- Softens the end of each step in a hydraulic knee brace, just before the knee meets its metal stop.
- Place: round a 7.96 mm piston rod in a 16 mm bore, between the piston's face and the end face of the rod's guide. For 2.1 mm from the guide the bore is 17 mm wide; it tapers to 16 mm at 3 mm.
- At the metal stop, 4.5 mm is left between those two faces.
- One degree of knee is 0.33 mm of rod travel there. Cushioning should begin 4 to 5 degrees before the stop.
- Energy: about 0.3 to 0.6 J at a walking step, an estimate still to be tested.
- It should travel with the piston and not rattle.
- It must never jam in the bore when squeezed.
- Oil film, -10 to 50 °C, every step of the day; 300 a year.

A plain ring of polyurethane, 90 Shore A, does this. It is bored and turned from 16 mm spring tube, whose usual bore is 6.5 mm, and cut to length; nothing in the job needs a moulded shape.

Its length follows from the gap. At 6 mm it is squeezed to 4.5 mm at the stop, a quarter of its length. That takes 1.5 mm of rod travel, or 4.5 degrees of knee.

The outside follows from the squeeze. Polyurethane keeps its volume, so a 14 mm ring swells to about 15.6 mm on average when it is 4.5 mm long. Its middle bulges further, to about 16.3 mm if the end faces don't slip, but it lies in the bore's wide mouth. Where the 16 mm bore begins, the ring can at most brush the wall. It fills only 86% of the room between the faces, so it doesn't jam. A 15 mm ring would fill the bore and turn hard before the stop.

The bore is 7.8 mm on a 7.96 mm rod, so the ring grips the rod and rides with the piston. At 90 Shore A it pushes back with roughly 800 N at the stop, so the squeeze takes about 800 N x 1.5 mm / 2 = 0.6 J, the top of the estimate for a walking step. At 80 Shore A it would take only about half. This too is an estimate still to be tested. A very brisk swing brings more energy than the ring can take, and the rest ends on the metal stop.

The model, in build123d:

```python
"""Extension bumper."""

from functools import cache
from build123d import *

BUMPER_BORE, BUMPER_D, BUMPER_L = 7.8, 14, 6  # the last 4.5 degrees of extension squeeze it by a quarter


def corners(points, close):
    """A polyline through (x, y) or (x, y, corner radius)."""
    radii = [p[2] if len(p) > 2 else 0 for p in points]
    with BuildLine() as line:
        if any(radii):
            FilletPolyline([tuple(p[:2]) for p in points], radius=radii if close else radii[1:-1], close=close)
        else:
            Polyline([p[:2] for p in points], close=close)
    return line.wire()


def filled(wire, plane):
    face = Face(wire)
    return plane * (face if face.normal_at().Z > 0 else -face)


def contour(points, plane=Plane.XY):
    return filled(corners(points, True), plane)


def turned(profile):
    """A piece revolved about z from its half section (r, z)."""
    with BuildPart() as piece:
        revolve(contour(profile, Plane.XZ), Axis.Z)
    return piece.part


@cache
def make_ring(bore, outside, high):
    return turned([(bore / 2, 0), (outside / 2, 0), (outside / 2, high), (bore / 2, high)])


result = make_ring(BUMPER_BORE, BUMPER_D, BUMPER_L)
```
